The first reduction gear of a micro servo turns freely on a 1.5 mm pin at up to 4,800 rpm and passes on 0.05 N m. On one side an 8-tooth motor pinion (module 0.15, 20 degrees, centres 4.35 mm) must drive it at 6.125:1. On the same side it drives a 27-tooth wheel (module 0.3, 25 degrees, centres 5.45 mm) at 3:1. Heights count from the top of the 2.2 mm bush that it rests on, which stands 0.35 mm above the floor. The motor pinion's teeth reach from -0.35 to 0.8 mm and the driven wheel from 0.85 to 1.6 mm. A part on the same pin begins at 1.9 mm. Opposite, a large gear overhangs from 2.0 mm up and comes within 1.3 mm of the pin's axis. It runs in grease; 6,000 a year.

The ratios fix 49 teeth of module 0.15 and 9 teeth of module 0.3. The small teeth stand directly on the wheel, so a hob would have no room to run out, and module 0.15 is very fine for hobbing. The load is light: 0.05 N m over 3.74 mm is 13 N at the wheel. Metal injection moulding in 420 stainless makes both toothed rings in one piece. The 1.52 mm bore is drilled and sized before hardening, because it sets the running fit.

The wheel is 0.9 mm thick, within the motor pinion's face. A dimple 2.6 mm across and 0.3 mm deep lets it sink over the bush, which gains height for the second mesh.

The small teeth are 3.48 mm across and lie under the overhanging gear. They end 0.2 mm below the top, and a plain 2.2 mm collar takes the end thrust inside that gear's reach.

The part in CadQuery (millimetres):

```python
"""First gear. Its wheel is very fine for hobbing and lightly loaded, so it is moulded in one with its pinion.
z = 0 is the wheel's underside, 0.25 mm below the top of the bush when the gear is midway in its end play."""

import math
import cadquery as cq

SEAT_LEAD_IN = 0.15
STAGE_1 = 0.15, 8, 49, 4.35, 0.03, 20
STAGE_2 = 0.3, 9, 27, 5.45, 0.03, 25
PINION_SHIFT, PINION_ADDENDUM, WHEEL_ADDENDUM, DEDENDUM, ROOT_FILLET = 0.45, 0.85, 1.05, 1.25, 0.35  # in modules
RUNNING_PLAY = 0.02
PIN_D = 1.5
GEAR_1_FACE, GEAR_1_H, DIMPLE_D, DIMPLE_DEPTH = 0.9, 2.1, 2.6, 0.3
COLLAR_D, COLLAR_H = 2.2, 0.2  # the first gear's thrust collar
PIN_BORE = PIN_D + RUNNING_PLAY


def polar(radius, angle):
    return radius * math.cos(angle), radius * math.sin(angle)


class Teeth:
    """Shift and addendum are in modules; thinning is this gear's share of the backlash."""

    def __init__(self, module, count, pressure_angle, shift, addendum, thinning):
        self.module = module
        self.count = count
        self.pressure_angle = pressure_angle
        self.shift = shift
        self.addendum = addendum
        self.thinning = thinning

    @property
    def tip_d(self):
        return round(self.module * (self.count + 2 * (self.shift + self.addendum)), 2)

    @property
    def root_d(self):
        return self.module * (self.count + 2 * (self.shift - DEDENDUM))


def stage(module, pinion, wheel, centres, backlash, angle):
    """The teeth of a pinion, and of a wheel that is shifted to suit the centre distance."""
    shift = centres / module - (pinion + wheel) / 2 - PINION_SHIFT
    return Teeth(module, pinion, angle, PINION_SHIFT, PINION_ADDENDUM, backlash / 2), Teeth(module, wheel, angle, shift, WHEEL_ADDENDUM, backlash / 2)


WHEEL_1 = stage(*STAGE_1)[1]
PINION_2 = stage(*STAGE_2)[0]


def toothed(teeth, first):
    """Involute spur teeth with round roots; the first tooth points at the angle first."""
    pressure, pitch_r, step = math.radians(teeth.pressure_angle), teeth.module * teeth.count / 2, 2 * math.pi / teeth.count
    base_r, tip_r, root_r = pitch_r * math.cos(pressure), teeth.tip_d / 2, teeth.root_d / 2
    foot_r = max(base_r, root_r + ROOT_FILLET * teeth.module)
    thickness = teeth.module * (math.pi / 2 + 2 * teeth.shift * math.tan(pressure)) - teeth.thinning

    def half(radius):
        roll = math.acos(base_r / radius)
        return thickness / (2 * pitch_r) + math.tan(pressure) - pressure - math.tan(roll) + roll

    flank = [foot_r + (tip_r - foot_r) * share for share in (0, 0.12, 0.35, 0.68, 1)]
    plan = cq.Workplane("XY").moveTo(*polar(foot_r, math.radians(first) - half(foot_r)))
    for k in range(teeth.count):
        middle = math.radians(first) + k * step
        rise = [polar(r, middle - half(r)) for r in flank]
        fall = [polar(r, middle + half(r)) for r in reversed(flank)]
        plan = (
            plan.threePointArc(rise[1], rise[2])
            .threePointArc(rise[3], rise[4])
            .threePointArc(polar(tip_r, middle), fall[0])
            .threePointArc(fall[1], fall[2])
            .threePointArc(fall[3], fall[4])
            .threePointArc(polar(root_r, middle + step / 2), polar(foot_r, middle + step - half(foot_r)))
        )
    return plan.close()


def wheel(teeth, toward):
    """A wheel with a gap toward its pinion."""
    return toothed(teeth, toward + 180 / teeth.count)


# the collar keeps the pinion's teeth below the large gear that overhangs them
collar = cq.Workplane("XY").circle(COLLAR_D / 2).extrude(GEAR_1_H)
# the bush that the gear rests on stands in the dimple
dimple = cq.Workplane("XY").circle(DIMPLE_D / 2).extrude(DIMPLE_DEPTH)

gear = (
    wheel(WHEEL_1, -90).extrude(GEAR_1_FACE)
    .union(toothed(PINION_2, -90).extrude(GEAR_1_H - COLLAR_H))
    .union(collar)
    .cut(dimple)
    .faces(">Z").workplane(origin=(0, 0, GEAR_1_H))
    .cskHole(PIN_BORE, PIN_BORE + 2 * SEAT_LEAD_IN, 90)
)

result = gear
```
